- Soft bed under the battery of a drone; 100 a year.
- The battery is a block 70 mm wide and 204 long, of 2 kg. It is slid in from one end and pressed down by straps.
- It lies in a sheet-metal tray. The flat floor is 68 mm wide and 211 mm long.
- Two rows of nuts stand on the floor, 29 mm either side of its middle line. They are 6.3 mm across and 1.5 mm high, and must never touch the battery.
- Rotor vibration, and landings at 2 g. Up to 35 °C outside, warmer under the pack.

The nuts decide the shape. Their inner edges are 25.85 mm from the middle line, so a plain strip 50 mm wide lies between the rows and needs no cut-outs. At 196 mm long it supports nearly the whole pack and stops short of the floor's ends.

It is 5 mm thick, which holds the pack 3.5 mm above the nuts. The pack's 20 N on 50 x 196 mm is only 2 kPa, and 4 kPa in a 2 g landing. The straps add more than that: each of the two pulls down on both sides of the pack, so at some 30 N by hand they press with 4 x 30 = 120 N, or 12 kPa. At 16 kPa in all, a soft polyurethane foam could crush down to the nuts. The mat must therefore be closed-cell polyethylene foam of 30 to 45 kg/m³, which gives less than a quarter of its thickness at that pressure and keeps the pack at least 2.2 mm above the nuts. I'd check the gap with the straps tight.

It is laser-cut from sheet foam and taped down, with 5 mm corner radii so that the corners don't lift when the pack slides over them.

CAD program (CadQuery, mm):

```python
"""Battery mat, with its underside at z = 0. x = 0 is the tray's middle line; y runs from the drone's centre, so the mat's middle lies at y = -2."""

import cadquery as cq

CRADLE_FRONT = -112
SHEET_T = 1.2
BEND_R = 1.2
BEND_OUT = BEND_R + SHEET_T
TAB_Y = CRADLE_FRONT - BEND_OUT
APRON_Y = TAB_Y + 2 * SHEET_T                    # inner face of the tray's upturned front
MAT_W, MAT_L, MAT_T = 50, 196, 5
GUARD_T = 3
BATTERY_L = 204
BATTERY_Y = APRON_Y + GUARD_T + MAT_T + BATTERY_L / 2

mat = (
    cq.Workplane("XY", origin=(0, BATTERY_Y, 0))
    .box(MAT_W, MAT_L, MAT_T, centered=(True, True, False))
    .edges("|Z")
    .fillet(5)
)

result = mat
```
